Sixteen magnets are glued to a servo rotor's steel core in two rows of eight, and to keep cogging down the second row must sit 7.5° round from the first. The core is 47.92 mm across; each magnet is 47 mm long, covers 41° of its 45° pitch, and is 5 mm thick in the middle and 1.8 mm at its edges, on a glue line of 0.04 mm. The rows stand 2 mm apart, a band is wound over them at 58 mm diameter, and 5,000 rotors a year call for a part that sets these positions and may stay inside.

A glueing jig would have to come out again past sticky magnets; a moulded locator can stay. This one is a ring 2 mm thick that fills the gap between the rows, with a 48 mm bore that slides over the core with room for glue.

Eight fingers point each way, and the second set is turned by 7.5°. The 4° left between neighbouring magnets is 1.68 mm at the core, so the fingers are 1.55 mm wide. They stand 1.8 mm high, level with the magnets' edges. With 10 mm of length they set the pitch and leave most of the gap open.

The ring's outside is 53 mm, so the band bears on magnets only. Glass-filled PBT doesn't disturb the field. The fingers have 0.6° of draft, and a two-plate mould parts at one face of the ring.

The part in CadQuery (millimetres):

```python
"""Magnet cage. A ring between the two rows of magnets, whose fingers set their pitch and skew."""

import cadquery as cq

POLES = 8
CORE_D = 48
MAGNET_EDGE = 1.8
SKEW = 7.5
CAGE_D, CAGE_T, FINGER_W, FINGER_L, BOND_LINE = 53, 2, 1.55, 10, 0.04


def fingers(skew):
    """A row of tapered fingers standing on z = 0."""
    return (
        cq.Workplane("XY")
        .polarArray((CORE_D + MAGNET_EDGE) / 2 + BOND_LINE, 180 / POLES + skew, 360, POLES)
        .rect(MAGNET_EDGE, FINGER_W)
        .extrude(FINGER_L, taper=0.6)
    )


cage = cq.Workplane("XY").circle(CAGE_D / 2).circle(CORE_D / 2).extrude(CAGE_T)
cage = cage.union(fingers(0).mirror("XY"))
cage = cage.union(fingers(SKEW).translate((0, 0, CAGE_T)))

result = cage
```
